Leads lie in an open duct in the top of a robot's turntable, and a platform stands still 1 mm above it while the turntable turns. Design the cover that keeps the leads down.

From the rotation axis, the duct enters at y = -77.5 mm between x = -17 and 17, bows round the centre as far as x = 50, and leaves at y = 77.5 between x = 1 and 24. A window for the leads, x = -21 to -1 and y = -50 to -28, opens into it; there the duct's edge lies at x = -22 and y = -27, 1 mm outside the window. Near the centre the duct's edge is at x = 25.5, and a round hole of 23 mm radius must stay open. Sheet walls stand just beyond y = ±77.5. The cover goes on after the leads are laid. 150 a year.

With 1 mm under a platform that does not turn along, there is no height for a screw head or a stiff lid. The cover is a self-adhesive PET foil of 0.25 mm, which leaves 0.75 mm free. It carries nothing but the slight spring of the leads.

Its outline follows the duct and window, 2.4 mm wider all round, to give the adhesive a land. The land cannot be wider: the strip between duct and centre hole measures 2.5 mm, so the foil ends 0.1 mm short of the hole. At both ends it is cut straight at y = ±77 mm, half a millimetre before the turntable's raised part ends, so that it stays clear of the walls.

A laser cuts the curved outline from sheet without a die.

CAD program (CadQuery, mm):

```python
"""Duct cover."""

import cadquery as cq

FOIL_T = 0.25
WAY_W = 155
DUCT_ENDS = (-106, 120)
DUCT_ROUND = 50
DUCT_RIM = 25.5
PLAIN_DUCT, LIFT_DUCT, LEAD_WINDOW = (-17, 17), (1, 24), ((-21, -1), (-50, -28))  # the leads' plugs come up through the window


def rounded(*points):
    """An outline through points (x, y) or (x, y, corner radius)."""
    outline = cq.Wire.makePolygon([cq.Vector(p[0], p[1], 0) for p in points], close=True)
    for p in points:
        if len(p) == 3:
            place = cq.Vector(p[0], p[1], 0)
            corner = min(outline.Vertices(), key=lambda v: (v.Center() - place).Length)
            outline = outline.fillet2D(p[2], [corner])
    return outline


def duct_plan():
    """The duct's outline, from -y past the leads' window and round the centre to +y; it runs on past both ends of the cover."""
    (plain, lift), ((left, _), (low, high)) = DUCT_ENDS, LEAD_WINDOW
    return rounded((PLAIN_DUCT[0], plain, 4.5), (PLAIN_DUCT[1], plain, 4.5), (PLAIN_DUCT[1], -68, 10), (DUCT_ROUND, -24, 10), (DUCT_ROUND, 24, 10), (LIFT_DUCT[1], 61, 10),
                   (LIFT_DUCT[1], lift, 4.5), (LIFT_DUCT[0], lift, 4.5), (LIFT_DUCT[0], 48, 10), (DUCT_RIM, 12, 10), (DUCT_RIM, -10, 10), (14, high + 1, 10),
                   (left - 1, high + 1, 4.5), (left - 1, low - 2, 4.5), (PLAIN_DUCT[0], low - 8, 10))


cover = (
    cq.Workplane("XY")
    .add(duct_plan())
    .toPending()
    .offset2D(2.4)
    .extrude(FOIL_T)
    .intersect(cq.Workplane("XY").box(4 * DUCT_ROUND, WAY_W - 1, FOIL_T, centered=(True, True, False)))
)

result = cover
```
